The upper run of a crawler's rubber track passes over small rollers, and each roller's axle needs a support on the hull side. Taking the roller axis at the hull's face as datum, the 6 mm hull plate has M6 threads at x ±19, z −98 and at x 0, z −27, and ends level with the axis; the axle has a 14 mm shank, 22 mm long, to be pressed in, and its 20 mm shoulder must sit 24 mm from the hull. The belt runs 40 mm above the axis and its near edge is 40 mm from the hull; when the robot reverses hard the roller is pushed down with 0.4 kN, 115 mm out from the hull, in mud and wet, and 200 supports are needed a year.

The hull plate ends at the roller's axis, so the post must stand on threads below it and reach up. The load tries to tip it outward: 0.4 kN × 115 mm = 46 N m. It pivots on its lower edge, 80 mm below the upper screw, so that screw holds about 0.6 kN, which M6 does easily.

The 24 mm thickness comes from the axle, which gets 22 mm of press fit in a 14 mm bore. Bending is slight at that depth, so 6061-T6 is enough.

It is milled from a block. A 40 mm wide column ends in a round head on the axis. At the bottom it widens to a 56 mm foot, 8 mm thick, for the lower pair of screws. The upper screw sits in a 12 mm counterbore that also leaves 8 mm, so all three screws are the same length. Anodising handles the wet.

The model, in CadQuery:

```python
"""Roller post. The origin is the roller's axis at the hull's face; y runs up (the brief's z), and z runs out from the hull."""

import cadquery as cq

CLEAR = {3: 3.4, 4: 4.5, 5: 5.5, 6: 6.6, 8: 9, 10: 11}  # ISO 273 clearance holes
FOOT_T = 8
POST_W, POST_T, POST_DROP, POST_FOOT_W, POST_FOOT_H, POST_SEAT = 40, 24, 89, 56, 18, 14
POST_SCREWS = [(-19, -98), (19, -98), (0, -27)]
LOW = (True, True, False)


def upright(bottom, thickness):
    """A block of the post's width, from y = bottom up to the roller's axis."""
    return cq.Workplane("XY").center(0, bottom / 2).box(POST_W, -bottom, thickness, centered=LOW)


side = POST_W / 2
plate = (
    cq.Workplane("XY")
    .center(0, -POST_DROP - POST_FOOT_H / 2)
    .box(POST_FOOT_W, POST_FOOT_H, FOOT_T, centered=LOW)
    .edges("|Z")
    .fillet(3)
    .union(upright(-POST_DROP - POST_FOOT_H / 2, FOOT_T))
    .edges("|Z")
    .edges(cq.selectors.BoxSelector((-side - 1, -POST_DROP - 1, -1), (side + 1, -POST_DROP + 1, FOOT_T + 1)))
    .fillet(4.5)
)

post = (
    plate
    .union(upright(-POST_DROP + 1, POST_T).edges("|Z and <Y").fillet(4))
    .union(cq.Workplane("XY").circle(side).extrude(POST_T))
    .faces(">Z")
    .workplane(origin=(0, 0, POST_T))
    .hole(POST_SEAT)
    .faces(">Z")
    .workplane(origin=(0, 0, POST_T))
    .pushPoints(POST_SCREWS[:2])
    .hole(CLEAR[6])
    .faces(">Z")
    .workplane(origin=(0, 0, POST_T))
    .pushPoints(POST_SCREWS[2:])
    .cboreHole(CLEAR[6], 12, POST_T - FOOT_T)
)

result = post
```
